Inside the robot's elbow a servo has to carry and turn the forearm. Design the link between them, 2,000 a year.

Origin: on the elbow's axis, in the servo's front face. z runs along the axis out of that face, y down the forearm.
- Servo horn: its face is at z = 3, with four M2.5 threads on a 16 mm circle, at 45°.
- Pivot pin, plastic, 9 mm: it offers 3.4 mm of length from z = -40 to -43.4.
- Servo and its mounting plate fill the space between z = 0 and -37. Below the axis they reach 18 mm from it at any angle.
- Hand base: it sits at y = 40. Two M3 screws come up through it at z = -8.5 and -28.5 and need threads.

The joint bends 70°. Drive torque peaks at 3.5 N·m. A sideways push on the hand gives 3.9 N·m.

The forearm should be held on both sides of the servo. With the horn alone, the 3.9 N·m from a sideways push would bend the servo's output shaft. A fork shares it between two ears 46 mm apart: 85 N each.

The fork is one strip of 3 mm 5052-H32, laser-cut and bent twice at a 3 mm inside radius. This alloy bends without cracking. Its ears are 26 mm wide and rounded, which leaves 5 mm from the horn's screw circle to the edge. The far ear has a 9.2 mm hole for the pivot pin.

The web's outer face lies at y = 40, on the hand base. Its inner face is at 37 mm, 19 mm clear of the servo and plate. In the web the 85 N acts 13 mm from the nearer screw: 1,100 N·mm on a section of 33 mm³, or 34 MPa. The sheet is thin for threads, so two 4.2 mm holes take M3 press nuts.

CAD program (CadQuery, mm):

```python
"""Elbow yoke."""

import cadquery as cq

THICK = 3
CLEAR = {2.5: 2.9, 2.9: 3.3, 3: 3.4, 4: 4.5}
NUT_HOLE = {3: 4.2, 4: 5.4}  # self-clinching nuts and standoffs
SMALL = (28.5, 34, 11.25, 35.25, 20.5, 16)
HORN = 3
YOKE_W = 26
BUSH_D = 9
ELBOW_YOKE_L = 40
WRIST_SCREW = 10


def yoke(servo, idler, length, web_holes, d):
    """A fork on a servo's horn (z = HORN) and on its idler bush (z = -idler); the web lies along +y."""
    ear, middle = servo[5] / 2 + 5, (HORN - idler) / 2
    gap = (
        cq.Workplane("XY", origin=(0, -ear - 1, -idler))
        .box(2 * YOKE_W, length - THICK + ear + 1, HORN + idler, centered=(True, False, False))
        .faces(">Y").edges("|X").fillet(THICK)
    )
    return (
        cq.Workplane("XY", origin=(0, 0, -idler - THICK))
        .moveTo(-YOKE_W / 2, 0)
        .threePointArc((0, -ear), (YOKE_W / 2, 0))
        .lineTo(YOKE_W / 2, length)
        .lineTo(-YOKE_W / 2, length)
        .close()
        .extrude(idler + HORN + 2 * THICK)
        .faces(">Y").edges("|X").fillet(2 * THICK)
        .cut(gap)
        .copyWorkplane(cq.Workplane("XY", origin=(0, 0, HORN)))
        .polarArray(servo[5] / 2, 45, 360, 4)
        .circle(CLEAR[2.5] / 2)
        .cutBlind(THICK)
        .copyWorkplane(cq.Workplane("XY", origin=(0, 0, -idler - THICK)))
        .circle((BUSH_D + 0.2) / 2)
        .cutBlind(THICK)
        .copyWorkplane(cq.Workplane("XZ", origin=(0, length, middle)))
        .pushPoints(web_holes)
        .circle(d / 2)
        .cutBlind(THICK)
    )


ELBOW_IDLER = SMALL[1] + THICK + HORN

result = yoke(SMALL, ELBOW_IDLER, ELBOW_YOKE_L, [(0, -WRIST_SCREW), (0, WRIST_SCREW)], NUT_HOLE[3])
```
